Near its rear end, the slime pipe of a sump cleaning machine hangs under the motor's bed plate. The pipe is 88.9 mm outside, runs fore and aft, and its axis lies 115 mm below the bed's underside and 40 mm inside the bed's edge. An M12 U-bolt holds it from below, with legs 101 mm apart across the pipe. Design the bracket between U-bolt and bed, with room for a spanner on the nuts. It carries about 20 kg of pipe and slime, shaken 33 times a minute by the pump, and the odd knock. Forty are needed a year.

The pipe's top is 70.5 below the bed, so one folded angle bridges the gap: a level foot on the pipe and an upright to the bed. I cut it from 8 mm S235 and bend it once at a 10 inner radius, then weld the upright's edge under the bed.

It is 136 wide, which leaves 17.5 from each leg's centre to the edge. The two 13.5 holes give the legs some play. The upright's inner face stands 47 from the hole line, so an 18 spanner turns on the nuts clear of the bend. It goes in flat from the open side: the 62.5 between foot and bed is too low for a socket and its ratchet.

The weight is small: 200 N on a 51 lever is 10 N m. The bed covers 108 of the upright's width, and on 108 × 8² / 6 = 1,152 mm³ that makes 9 MPa. The thickness is there for the pump's shaking and for knocks.

The model, in FreeCAD:

```python
"""Pipe hanger."""

import math

import FreeCAD as App
import Part
from FreeCAD import Vector

SIDES = (-1, 1)  # left, right
CLEAR = {6: 6.6, 8: 9, 10: 11, 12: 13.5, 16: 17.5, 20: 22, 24: 26}  # ISO 273 medium


def both(*sizes):
    return [side * size for side in SIDES for size in sizes]


MOTOR_Z = 870
SHAFT_HIGH = 225
BED_T = 25
BED_Z = MOTOR_Z - SHAFT_HIGH
PIPE_D = 88.9
PIPE_Z = 505
HANGER_T = 8
U_BOLT_R = 50.5

HANGER_Z = PIPE_Z + PIPE_D / 2


def make_pipe_hanger():
    """Drawn from the side: x runs forward from the U-bolt's legs, y up from the floor, z to the right from the pipe's axis. The bed's underside is at y = 620."""
    back, front, top, half_width = -25, 55, BED_Z - BED_T, 68
    inner = 10
    outer = inner + HANGER_T
    # centre of the bend
    cx, cy = front - outer, HANGER_Z + outer

    def point(x, y):
        return Vector(x, y, -half_width)

    def bend(radius):
        middle = radius * math.sqrt(0.5)
        return Part.Arc(
            point(cx, cy - radius),
            point(cx + middle, cy - middle),
            point(cx + radius, cy),
        ).toShape()

    section = Part.Wire([
        Part.makeLine(point(back, HANGER_Z), point(cx, HANGER_Z)),
        bend(outer),
        Part.makeLine(point(front, cy), point(front, top)),
        Part.makeLine(point(front, top), point(front - HANGER_T, top)),
        Part.makeLine(point(front - HANGER_T, top), point(front - HANGER_T, cy)),
        bend(inner),
        Part.makeLine(point(cx, HANGER_Z + HANGER_T), point(back, HANGER_Z + HANGER_T)),
        Part.makeLine(point(back, HANGER_Z + HANGER_T), point(back, HANGER_Z)),
    ])
    hanger = Part.Face(section).extrude(Vector(0, 0, 2 * half_width))

    for z in both(U_BOLT_R):
        hole = Part.makeCylinder(CLEAR[12] / 2, HANGER_T + 2, Vector(0, HANGER_Z - 1, z), Vector(0, 1, 0))
        hanger = hanger.cut(hole)
    return hanger


result = make_pipe_hanger()
Part.show(result)
```
